Every arm cuff on a therapy machine needs a firm bed under its padding, so that the limb lies in a shallow trough. Datum: middle of the bed's underside; x along the limb, y across. It rests on a 3 mm synthetic leather strap, 94 wide along the limb, whose edge binding stands 0.8 mm proud from x ±40 outward. The strap lies on a steel bar 45 wide that runs across beneath and ends at y 32 on one side. Two M5 fixings at y ±17 pass down through steel spacers in the strap and through 5.5 mm holes in the bar, with nuts below. Nothing may stand up into the padding, which is glued on top. The strap's sides start to rise at y ±40 and are 11 mm up no nearer than ±65. Worst load: 150 N when someone leans on the cuff. Disinfectant and sweat get under the pad. Four cuffs a machine make 800 a year.

Fluids will sit where nobody can wipe, so I choose bare 304 stainless rather than a coating that could be scratched. The sheet is 1.5 mm, laser cut, with its two sides rolled up.

The middle is flat for 52 mm. Each side then bends up 25° over a 30 mm inner radius and ends in an 18 mm wing. The whole is 111 mm across and 76 along the limb, inside the strap. Suppose all 150 N acts on one wing, at y 52. The bed curves up off its support from y 26, so the lever is 26 mm: 3,900 N mm over 28.5 mm³ is 137 MPa, two thirds of the 205 MPa at which 304 may yield.

The fixings are clinch studs pressed into two 5 mm holes. Their heads finish flush, so the pad feels nothing. They must be the hardened stainless kind, since plain ones won't clinch into 304. Many of those are of a 400-series steel, which rusts sooner than the sheet in sweat and disinfectant, so order precipitation-hardened ones. Corners are rounded by 6 so that they don't cut the foam.

The part in CadQuery (millimetres):

```python
"""Tray."""

import math
import cadquery as cq

TRAY_T, TRAY_W, TRAY_FLAT, TRAY_R, TRAY_ANGLE, TRAY_WING, TRAY_CORNER, TRAY_STUDS = 1.5, 76, 26, 30, 25, 18, 6, 34


def on_bend(radius, angle):
    """The point (y, z) of the bend at that radius, an angle up from the flat."""
    a = math.radians(angle)
    return (TRAY_FLAT + radius * math.sin(a), TRAY_R + TRAY_T - radius * math.cos(a))


# one half of the trough, with its wing
half = (
    cq.Workplane("YZ")
    .lineTo(TRAY_FLAT, 0)
    .threePointArc(on_bend(TRAY_R + TRAY_T, TRAY_ANGLE / 2), on_bend(TRAY_R + TRAY_T, TRAY_ANGLE))
    .polarLine(TRAY_WING, TRAY_ANGLE)
    .polarLine(TRAY_T, TRAY_ANGLE + 90)
    .lineTo(*on_bend(TRAY_R, TRAY_ANGLE))
    .threePointArc(on_bend(TRAY_R, TRAY_ANGLE / 2), (TRAY_FLAT, TRAY_T))
    .lineTo(0, TRAY_T)
    .close()
    .extrude(TRAY_W / 2, both=True)
    .faces(">Y")
    .edges("not |X")
    .fillet(TRAY_CORNER)
)

# clinch studs
studs = (
    cq.Workplane("XY")
    .pushPoints([(0, -TRAY_STUDS / 2), (0, TRAY_STUDS / 2)])
    .circle(2.5)
    .extrude(TRAY_T)
)

tray = half.mirror("XZ", union=True).cut(studs)

result = tray
```
